A hose bundle up to 45 mm across passes through the middle of a robot's forearm, inside a hollow drive shaft that turns at up to 2,200 rpm. We need a liner that keeps the two apart. Measure forward from the liner's rear end. A shaft seal for 53 mm runs on it from 10 to 14 mm, and a bearing on a 53 mm seat holds it from 17 to 24. At the front, a collar of 53.12 mm bore is glued round it from 611 to 619, where it must end. The drive shaft's bore is 55 mm, and 54 mm at its front gear. Hoses may press sideways with 100 N. The liner rolls slowly with the forearm. 1,500 a year.

Seal, bearing and collar all want 53 mm outside, so one plain tube serves them, with no seats to turn. I saw it to 619 mm from drawn 6061-T6 and anodise it, which gives seal and hoses a hard surface. Ordinary drawn tube can be 0.15 mm oversize and would not enter the collar, so I order the outside at 53 mm +0/−0.1.

The ends need more than the saw. Left square, they would cut the seal's lip as it is pushed over the rear end, and chafe the hoses. A free lip is about 1 mm smaller than its shaft, so the rear end has an outside chamfer 0.8 mm deep and 2 mm long, which brings it down to 51.4 mm. The bore's edge at both ends has a radius of 0.5 mm. At the rear the two leave 0.2 mm of the wall flat. I cut them before anodising, so that these edges are hard too.

The wall is the real choice. At 1.5 mm the bore is 50 mm, which leaves the bundle 5 mm to move and twist. The gear leaves only 0.5 mm round the tube, so it must not bow. Between bearing and collar it spans about 590 mm. A push of 100 N in the middle bends it by 100 × 590³ / (48 × 69,000 × 80,500) = 0.08 mm, well within the gap.

CAD program (OpenSCAD, mm):

```openscad
// Guide tube.

$fn = 192;

UPPER_LENGTH = 795;
PASSAGE = 50; // clear way for the hoses
PLATE_BACK = 80;
SLOT_END = UPPER_LENGTH - 108;
GUIDE_D = 53;
LEAD_DEEP = 0.8; // outside chamfer at the rear end, over which the seal's lip is pushed
LEAD_L = 2;
BORE_ROUND = 0.5; // on the bore's edge at both ends, for the hoses

GUIDE_L = SLOT_END + 2 - (PLATE_BACK - 10);
bore = PASSAGE;
outside = GUIDE_D;
low = 0;
high = GUIDE_L;

// Points of an arc about a centre, from angle a to angle b.
function arc(centre, r, a, b, steps = 12) =
    [for (i = [0 : steps]) centre + r * [cos(a + (b - a) * i / steps), sin(a + (b - a) * i / steps)]];

profile = concat(
    arc([bore / 2 + BORE_ROUND, low + BORE_ROUND], BORE_ROUND, 180, 270),
    [
        [outside / 2 - LEAD_DEEP, low],
        [outside / 2, low + LEAD_L],
        [outside / 2, high]
    ],
    arc([bore / 2 + BORE_ROUND, high - BORE_ROUND], BORE_ROUND, 90, 180)
);

rotate_extrude()
    polygon(profile);
```
